Design the core of a running wheel for a vehicle that travels in a channel track, on the level and up walls.

- Datum: the shoulder of a fixed 10 mm stub axle. A circlip sits 18 mm from it, and the wheel fills the space between.
- Two sealed ball bearings, 10 × 26 × 8 mm, carry the wheel, one flush with each end.
- A polyurethane tyre is moulded round the core, 18 mm wide and 42 mm in outside diameter.
- Radial load up to 700 N on the climb and 1,400 N in a brake stop, pressing on either side of the channel; speed up to 0.8 m/s.
- Side forces on the wheel must reach the bearings' outer rings.
- 2,000 a year, for indoor use.

Two 8 mm bearings in 18 mm leave 2 mm between them. That becomes a land of 23 mm bore. It stands 1.5 mm proud of each seat, locates both outer rings and takes side forces, yet stays clear of the inner rings.

The seats are 25.99 mm, 0.01 mm under the bearing, so that the rings turn with the hub. One is bored from each end.

The outside diameter divides the space between bearing and tread. At 34 mm it leaves 4 mm of metal round the bearings and 4 mm of polyurethane. A thicker tyre would sink more under load. Aluminium, turned from bar, is light and holds the seats; at this quantity no casting tool is needed.

CAD program (FreeCAD, mm):

```python
"""Wheel hub."""

import FreeCAD as App
import Part
from FreeCAD import Vector

LEAD_IN = 0.5
K7 = 0.01  # a bearing's seat in aluminium is so much under size
WHEEL_W = 18
WHEEL_HUB = 34
WHEEL_BEARING = (10, 26, 8)


def half_section():
    """What the hub is revolved from, between its outer and its inner contour."""
    hub = WHEEL_HUB / 2
    seat = (WHEEL_BEARING[1] - K7) / 2
    shoulder = 23 / 2
    depth = WHEEL_BEARING[2]
    points = [
        (seat + LEAD_IN, 0),
        (seat, LEAD_IN),
        (seat, depth),
        (shoulder, depth),
        (shoulder, WHEEL_W - depth),
        (seat, WHEEL_W - depth),
        (seat, WHEEL_W - LEAD_IN),
        (seat + LEAD_IN, WHEEL_W),
        (hub, WHEEL_W),
        (hub, 0),
    ]
    return Part.Face(Part.makePolygon([Vector(r, 0, z) for r, z in points + points[:1]]))


def make_wheel_hub():
    return half_section().revolve(Vector(0, 0, 0), Vector(0, 0, 1), 360)


result = make_wheel_hub()
Part.show(result)
```
